The motor of a small diaphragm pump lies in a cradle on a drone. This part holds it down from above.

Datum: the motor's axis, which is level.
- The motor's can is 36 mm across and round over a length of 51 mm.
- The cradle's upper edges lie 0.5 mm below the axis, on both sides.
- Two M3 bolts, 55 mm long, go down past the motor 22.5 mm to each side, at mid-length. Their nuts end 44 mm below the axis. Cap heads are 5.5 mm wide.
- The pump weighs 0.22 kg and sees 3 g in a landing. It also twists with up to 0.1 N·m, and vibrates.
- The can must not be dented, and the pump must come out for service.

Ten a year.

Landing and torque ask little; an even grip on a thin can matters more. The band is half a ring, 46 mm long, so it covers nearly all of the round length. Its wall is only 2 mm, which lets it follow the can. With 300 N in each bolt the wall carries about 300 / (46 × 2) = 3 MPa on average.

Its edges stop 0.5 mm above the axis. That leaves 1 mm to the cradle, so the bolts squeeze the motor and can be tightened again when the plastic settles.

The ears are 12 mm long and 8.5 mm high, and end 9 mm above the axis. The bolts allow 11 mm above the axis, and the 2 mm left over is thread beyond the nuts. At that height the heads clear the ring by almost 2 mm.

It is printed from PA12 powder. Two bolts free the pump.

The part in CadQuery (millimetres):

```python
"""Pump band."""

import cadquery as cq

SIDES = (1, -1)
CLEAR = {2.5: 2.7, 3: 3.2, 4: 4.3}  # close clearance holes
SLIT = 1
PRINT_FIT = 0.3
PUMP_D, PUMP_BOLT, BAND_L, BAND_T, BAND_EAR = 36, 22.5, 46, 2, 9

PUMP_BOLTS = [(side * PUMP_BOLT, 0) for side in SIDES]

ears = cq.Workplane("XY").box(
    2 * (PUMP_BOLT + 4.5), 12, BAND_EAR, centered=(True, True, False)
)
below = (
    cq.Workplane("XY", origin=(0, 0, SLIT / 2))
    .rect(2 * PUMP_D, 2 * BAND_L)
    .extrude(-2 * PUMP_D)
)
pump = cq.Workplane("XZ").circle(PUMP_D / 2).extrude(BAND_L, both=True)

result = (
    cq.Workplane("XZ")
    .circle(PUMP_D / 2 + BAND_T)
    .extrude(BAND_L / 2, both=True)
    .union(ears)
    .cut(below)
    .cut(pump)
    .copyWorkplane(cq.Workplane("XY"))
    .pushPoints(PUMP_BOLTS)
    .circle((CLEAR[3] + PRINT_FIT) / 2)
    .cutBlind(BAND_EAR)
)
```
